Two satellite antennas stand on short masts above a drone, and a holder must join each antenna to its mast. The mast is a tube of 14 mm outside and 10 mm inside. The antenna is a cylinder of 25 mm, 50 mm tall and 18 g, with an 8 mm coaxial socket that projects 8 mm from its foot. Both share one upright axis; the antenna's foot sits 3 mm above the mast's end. The cable comes up inside the mast. The holder must not screen the antenna, and it stands in rain, sun and wind of 15 m/s. The aircraft programme takes 200 holders a year.

The load is only 18 g and a little wind, so fit and radio transparency decide. A metal holder would surround the antenna's foot with a conductor; PA12 does not. Powder printing makes the stepped bore in one piece.

The cup is 32 mm across and 20 mm high. From below, a 14.3 mm bore takes 11 mm of the mast. A 3 mm shoulder with a 10 mm hole follows: mast and antenna each butt on one side of it, and the 8 mm coaxial socket passes through. Above it, a 25.3 mm bore holds the lowest 6 mm of the antenna inside a wall of over 3 mm, and leaves the rest free.

The 0.3 mm of play in both bores takes up the printing tolerance and leaves room for adhesive, which needs no screw near the cable. Twenty shallow grooves round the foot give a grip while it is set.

CAD program (CadQuery, mm):

```python
"""Antenna cup."""

import cadquery as cq

PLASTIC_FIT = 0.3
MAST_D = 14
MAST_BORE = 10
CUP_D = 32
CUP_H = 20
CUP_SOCKET = 11
ANTENNA_D = 25

r, mast, antenna = CUP_D / 2, (MAST_D + PLASTIC_FIT) / 2, (ANTENNA_D + PLASTIC_FIT) / 2
cup = (
    cq.Workplane("XZ")
    .polyline([(mast, 0), (r - 1.5, 0), (r, 1.5), (r, CUP_H - 1), (r - 1, CUP_H), (antenna, CUP_H),
               (antenna, CUP_SOCKET + 3), (MAST_BORE / 2, CUP_SOCKET + 3), (MAST_BORE / 2, CUP_SOCKET), (mast, CUP_SOCKET)])
    .close()
    .revolve(360, (0, 0, 0), (0, 1, 0))
)
grooves = cq.Workplane("XY").polarArray(r, 0, 360, 20).rect(1.6, 2).extrude(7)
cup = cup.cut(grooves)

result = cup
```
